Two counterweights hang on a threaded M24 rod that crosses the tail of a balanced arm. The tail is a pair of upright steel plates, each 10 mm thick and 100 mm high there, with 60 mm between them and a 26 mm hole for the rod. Nuts outside the weights pull the whole stack together.

Without something between the plates, the nuts would bend them inward. That something is your part: it sits on the rod, centred in the gap. Count on a clamping force of 100 kN. It is dropped into place from above before the rod is pushed through. The machine stands in a dry workshop, and we build 24 a year.

This piece works purely in compression, so a thick ring is all it takes. It is turned from S235 bar, bored, and faced to length: 60 mm, the gap between the plates. Square end faces matter most, since a tilted face would bend the rod when the nuts are tightened.

The bore is 25 mm, which slides over an M24 rod with 1 mm of room and centres the ring well enough. An outside diameter of 50 mm leaves 1,355 mm² of end face between the broken edges. Under 100 kN that is 74 MPa, far from yield in mild steel, and it spreads the force well beyond the 26 mm holes in the plates. It also stays inside their 100 mm height.

All edges are broken by 0.5 mm, so that no burr holds the faces off the plates or catches the rod's thread.

The part in build123d (millimetres):

```python
"""Tail spacer."""

from build123d import *

EDGE = 0.5  # broken edge
WASHER = {8: (8.4, 16, 1.6), 12: (13, 24, 2.5), 16: (17, 30, 3), 24: (25, 44, 4)}
LINK_W = 60
WEIGHT_ROD = 24
SPACER_D = 50
WEIGHT_BORE = WASHER[WEIGHT_ROD][0]
UP = (Align.CENTER, Align.CENTER, Align.MIN)
d = SPACER_D
bore = WEIGHT_BORE
length = LINK_W

with BuildPart() as part:
    Cylinder(d / 2, length, align=UP)
    Hole(bore / 2)
    chamfer(part.edges().filter_by(GeomType.CIRCLE), EDGE)

result = part.part
```
